Two glass-fibre push rods, tubes of 18 × 14 mm and 2.66 m between pins, run along a 100 mm glass-fibre tube and each push with up to 143 N in mid-stroke, and 418 N at the ends of the stroke, where their 35 mm cranks have swung 70° and the motors' peak of 5 N m acts on an arm of only 12 mm. They need steadying 1.43 m from their lower pins. From the tube's axis the rods lie 47.75 mm to each side and 88 mm up; as their cranks swing, they also drop by 23 mm and return. Rod ends of 22 mm diameter must pass through at assembly. A mine detector works nearby, so no metal is allowed, and the tube mustn't be drilled. It is an outdoor job, five a year.

A bare rod buckles at π² × 25,000 × 3,267 / 2,663² = 114 N, below its peak push. Held here, its longer part stands about 400 N. That is ample in mid-stroke, but short of the 418 N at the ends. So I have asked the controller's designer to limit each wrist motor so that no rod pushes with more than 200 N, half of what it stands: at 70° that is 200 × 0.035 × cos 70° = 2.4 N m. The arm mustn't be used without this limit.

I mill the guide from 12 mm acetal plate, which has no metal and slides well on glass fibre. A split ring grips the tube, drawn up by one nylon M5 screw across a 4 mm slit, so the tube stays undrilled. Two horns rise from the ring, each with a slot for a rod.

The slots are 22.6 mm wide. The rod ends just pass, and an 18 mm rod has 2.3 mm of play to each side. They are 48.6 mm long, for the rod's drop and return.

That length is the compromise. Sideways bowing is stopped early, but a raised rod can bow 27 mm inward before it touches, and a dropped one 26 mm outward. This has to be tried at peak push, in both positions: 143 N raised and, with the motors limited, 200 N dropped. The walls are about 5 mm beside the slots and 2.7 mm above them.

The model, in FreeCAD:

```python
"""Rod guide. Closes round both push rods at half their length, so that they don't buckle."""

import math
import FreeCAD as App
import Part
from FreeCAD import Vector

GLASS_D = 100
WRIST_T, WRIST_PLAY, CROSS_HALF = 12, 0.25, 17
FORK_HALF = CROSS_HALF + WRIST_PLAY + WRIST_T
BELL_HALF = FORK_HALF + WRIST_PLAY + WRIST_T
ROD_SIDE = BELL_HALF + WRIST_PLAY + WRIST_T / 2
BELL_PIVOT = (52, 53)
ROD_ARM = 35
ROD_RISE = BELL_PIVOT[1] + ROD_ARM
CLEAR = {3: 3.4, 4: 4.5, 5: 5.5, 6: 6.6, 8: 9, 10: 11}
Z = Vector(0, 0, 1)

SLIT, RING_R, LUG_HALF, HORN_HALF = 4, GLASS_D / 2 + 9, 12.5, 16.5
RING_SCREW_Y, ROD_SLOT = -66, (-25, 1, 22.6)  # the slot takes the arc of the cranks, and lets a rod's ferrule pass


def split_ring(t, horns):
    """Grips the glass-fibre tube by a screw across its slit; y points away from the slit. Horns are (x, top)."""
    arms = []
    for x, top, half in (*((*horn, HORN_HALF) for horn in horns), (0, RING_SCREW_Y - 8, LUG_HALF)):
        arm = Part.makeBox(2 * half, abs(top), t, Vector(x - half, min(0, top), 0))
        corners = [e for e in arm.Edges
                   if abs(e.CenterOfMass.y - top) < 0.01 and abs(e.CenterOfMass.z - t / 2) < 0.01]
        arms.append(arm.makeFillet(2, corners))
    # The cylinder's seam lies inside the lug
    disc = Part.makeCylinder(RING_R, t).rotated(Vector(0, 0, 0), Z, -90)
    ring = disc.multiFuse(arms).removeSplitter()
    roots = [e for e in ring.Edges
             if abs(math.hypot(e.CenterOfMass.x, e.CenterOfMass.y) - RING_R) < 0.01
             and abs(e.CenterOfMass.z - t / 2) < 0.01]
    ring = ring.makeFillet(4, roots)
    ring = ring.cut(Part.makeCylinder(GLASS_D / 2, t))
    ring = ring.cut(Part.makeBox(SLIT, 30, t, Vector(-SLIT / 2, -75, 0)))
    for d, x in ((CLEAR[5], LUG_HALF), (5, 0)):
        ring = ring.cut(Part.makeCylinder(d / 2, LUG_HALF, Vector(x, RING_SCREW_Y, t / 2), Vector(-1, 0, 0)))
    return ring


low, high, width = ROD_SLOT
guide = split_ring(WRIST_T, [(x, ROD_RISE + 15) for x in (-ROD_SIDE, ROD_SIDE)])
for x in (-ROD_SIDE, ROD_SIDE):
    r, y0, y1 = width / 2, ROD_RISE + low, ROD_RISE + high
    slot = Part.Wire([
        Part.LineSegment(Vector(x + r, y0, 0), Vector(x + r, y1, 0)).toShape(),
        Part.Arc(Vector(x + r, y1, 0), Vector(x, y1 + r, 0), Vector(x - r, y1, 0)).toShape(),
        Part.LineSegment(Vector(x - r, y1, 0), Vector(x - r, y0, 0)).toShape(),
        Part.Arc(Vector(x - r, y0, 0), Vector(x, y0 - r, 0), Vector(x + r, y0, 0)).toShape(),
    ])
    guide = guide.cut(Part.Face(slot).extrude(Z * WRIST_T))

result = guide
Part.show(result)
```
